- Closes the filler of a small spray tank on a trailer. It keeps dirt out and splashes in, and comes off by hand, with wet gloves and no tool.
- Heights are from the top of the filler's mouth.
- Filler: 60 mm outside; bore 50.0 mm, 14 deep, ending on a step with a 44 mm hole. Its top 3.4 mm widen to 51.8 mm at the mouth, to lead the O-ring in.
- Seal: an O-ring 46 × 2, greased, squeezed by about a tenth so that it holds the cap but does not jam it.
- The pumps draw up to 1.4 litres a minute, and the tank has no other way to let air in.
- Water with dye, mud, sun; one a year.

No thread: a plug with an O-ring is quicker to open and does not clog with mud. I turn it from PVC rod in two set-ups, then drill the air hole from the side.

The plug is 49.7 mm, 0.15 clear all round, and stands on the filler's step. The O-ring lies 8 mm down, in a groove 46.44 mm in diameter and 2.65 wide. That leaves the 2 mm cord 1.78 mm, a squeeze of 11 %.

For gloves, the rim does not rest on the filler. It stands 4.5 mm above it, is 59 mm across and overhangs the plug by 4.6 mm, so fingertips catch its edge from any side. Whether thick gloves do too is to be tried.

A 1 mm hole under the rim lets air in. At 1.4 litres a minute the air passes at 30 m/s, which costs about 1.5 kPa, little for a pump. In the top it would face straight up, and one clot of mud would shut it: the spray then fades, and every 10 kPa of suction holds the cap down with 20 N. So the top is closed, and the hole goes sideways through the plug's wall, 2 mm above the filler's mouth and clear of water that stands round the plug. A muddy glove can still smear it shut, so it wants a look at each filling. The plug is hollow, 38 mm inside, and leaves a top 3.5 mm thick.

CAD program (FreeCAD, mm):

```python
"""Filler cap. From the top of the neck; the plug stands on the step in it."""

import FreeCAD as App
import Part
from FreeCAD import Vector

NECK_BEAD = 60
CAP_SEAT, CAP_LIFT, CAP_T, CAP_PLUG = 50, 4.5, 3.5, 14  # the filler's bore, the rim's height above its mouth, the top's thickness, the plug's length; the fingers go under the rim
CAP_CORD = 2
CAP_SQUEEZE = 0.11
CAP_RING_Z = -8
CAP_GROOVE_W = 2.65
CAP_GROOVE_D = CAP_SEAT - 2 * CAP_CORD * (1 - CAP_SQUEEZE)
CAP_HOLLOW, CAP_VENT, CAP_VENT_Z = 38, 1, 2  # the air hole is under the rim, where falling mud doesn't shut it


def outline(*points):
    """A closed outline through (x, z), upright in the XZ plane."""
    return Part.Face(Part.makePolygon([Vector(x, 0, z) for x, z in (*points, points[0])]))


plug, groove, rim, top = CAP_SEAT / 2 - 0.15, CAP_GROOVE_D / 2, NECK_BEAD / 2 - 0.5, CAP_LIFT + CAP_T
cap = outline(
    (0, top), (rim - 1, top), (rim, top - 1), (rim, CAP_LIFT), (plug, CAP_LIFT),
    (plug, CAP_RING_Z + CAP_GROOVE_W / 2), (groove, CAP_RING_Z + CAP_GROOVE_W / 2),
    (groove, CAP_RING_Z - CAP_GROOVE_W / 2), (plug, CAP_RING_Z - CAP_GROOVE_W / 2),
    (plug, 1 - CAP_PLUG), (plug - 1, -CAP_PLUG), (CAP_HOLLOW / 2, -CAP_PLUG),
    (CAP_HOLLOW / 2, CAP_LIFT), (0, CAP_LIFT),
).revolve(Vector(0, 0, 0), Vector(0, 0, 1), 360)

# air hole, through one side of the plug's wall
cap = cap.cut(Part.makeCylinder(CAP_VENT / 2, CAP_SEAT / 2, Vector(0, 0, CAP_VENT_Z), Vector(1, 0, 0)))

result = cap
Part.show(result)
```
